Two brackets carry an air pipe along the front of a lifter's main beam. The beam is also a vacuum tank, so its wall must not be pierced. This part gives each bracket something to screw to.

- The beam's face is 100 mm high, with 8 mm corner radii above and below.
- The bracket is 30 mm wide and 8 mm thick. Its two M6 screws are 26 and 72 mm above the beam's lower edge, on one vertical line.
- The screws reach 6.4 mm past the bracket's back.
- A person leaning on the pipe pulls the upper screw with about 1.1 kN.
- The bracket must be removable after painting.

Needed: 200 a year.

Since the wall must stay whole, the thread has to lie in front of it. A 10 mm plate of S235 is welded to the beam and tapped M6 right through. The screws reach 6.4 mm in, so they stop 3.6 mm short of the beam. At 1.1 kN that engagement, more than one screw diameter, is ample.

The plate is 40 mm wide, 5 mm more than the bracket on each side. At 72 mm high and centred on the beam, it covers both screws and ends 6 mm short of the corner radii, which leaves flat wall for the weld.

The threads lie 24 mm below and 22 mm above the plate's middle, so it has a right way up. The outline is laser-cut, and the holes are drilled and tapped in a jig. The threads are masked for painting.

The model, in CadQuery:

```python
"""Bracket pad, drawn lying on its back: the beam's wall is at z = 0, and Y points up the beam's face from its mid-height."""

import cadquery as cq

M6 = (6, 1, 5)
BEAM = (100, 100, 5, 8)
PAD_BLOCK = (40, 72, 10)  # takes the bracket's screws, so that none enters the reservoir
BRACKET_HOLE_ZS = (26, 72)

PAD_BLOCK_HOLES = [(0, z - BEAM[1] / 2) for z in BRACKET_HOLE_ZS]

r = 3

result = (
    cq.Workplane("XY")
    .box(*PAD_BLOCK, centered=(True, True, False))
    .edges("|Z")
    .fillet(r)
    .faces(">Z")
    .workplane(origin=(0, 0, PAD_BLOCK[2]))
    .pushPoints(PAD_BLOCK_HOLES)
    .hole(M6[0])
)
```
